A strong spring snaps a 10 kV switch open or shut by way of this arm on the end of the switch's shaft. Datum: the shaft's axis, and the flange of its bush.

- Shaft end: 19.9 mm in diameter, with a 6 mm cross pin, 40 mm long, about 6.6 mm outside the flange.
- Spring post: 19.05 mm in diameter, 200 mm from the axis.
- The spring pulls in a plane 46 mm outside the flange, with 1250 N at dead centre and 900 N at either end of the 80° stroke, where it turns the shaft with 62 N m.
- At each end a damper and a fixed stop meet the arm's edge 115 mm from the axis. The damper takes 26 J in 11.5 mm, or 2.3 kN; 200 N m of that comes through the shaft.
- Free thickness between flange and spring: 25 mm.
- Quantity: 300 a year.

This arm is loaded twice over: the damper bends it in its plane, and the spring, 39 mm beside its middle, bends it sideways. It is laser-cut from 12.7 mm S235 plate, 40 mm wide with round ends, then drilled, and zinc-plated only once the spring post is welded in.

The weakest section lies at the shaft, where a 20 mm bore and the 6 mm pin hole cross. The 200 N m give 128 MPa there (6.7 x (40³ - 20³) / 240 = 1560 mm³). The spring's 33 N m sideways add about 70, so the sum stays under the 235 MPa of the steel. In 10 mm plate only 4 mm would remain beside the pin hole, and the same sum would pass 300 MPa.

The width of 40 mm matches the pin's length, so the pin is held right across. The long edges are straight and parallel, and either one can land flat on its stop.

A 19.3 mm hole at the far end takes the spring post, which is welded in.

CAD program (CadQuery, mm):

```python
"""Crank. The shaft's axis is the z axis; z = 0 is the middle of the plate, 6.65 mm outside the flange of the bush."""

import cadquery as cq

FLAT_13 = 12.7
ROLL_PIN_D = 6
JOURNAL = 20
CRANK_R = 200
CRANK_W = 40
CRANK_T = FLAT_13
SPIGOT_HOLE = 19.3


def link(length, width, thickness, first, second):
    """A flat link along x about z = 0, with a hole at each end."""
    return (
        cq.Workplane("XY")
        .center(length / 2, 0)
        .slot2D(length + width, width)
        .extrude(thickness / 2, both=True)
        .faces(">Z")
        .workplane(origin=(0, 0, 0))
        .hole(first)
        .pushPoints([(length, 0)])
        .hole(second)
    )


radius = CRANK_R
hole = SPIGOT_HOLE

roll_pin = cq.Workplane("XZ").circle(ROLL_PIN_D / 2).extrude(CRANK_W, both=True)

result = link(radius, CRANK_W, CRANK_T, JOURNAL, hole).cut(roll_pin)
```
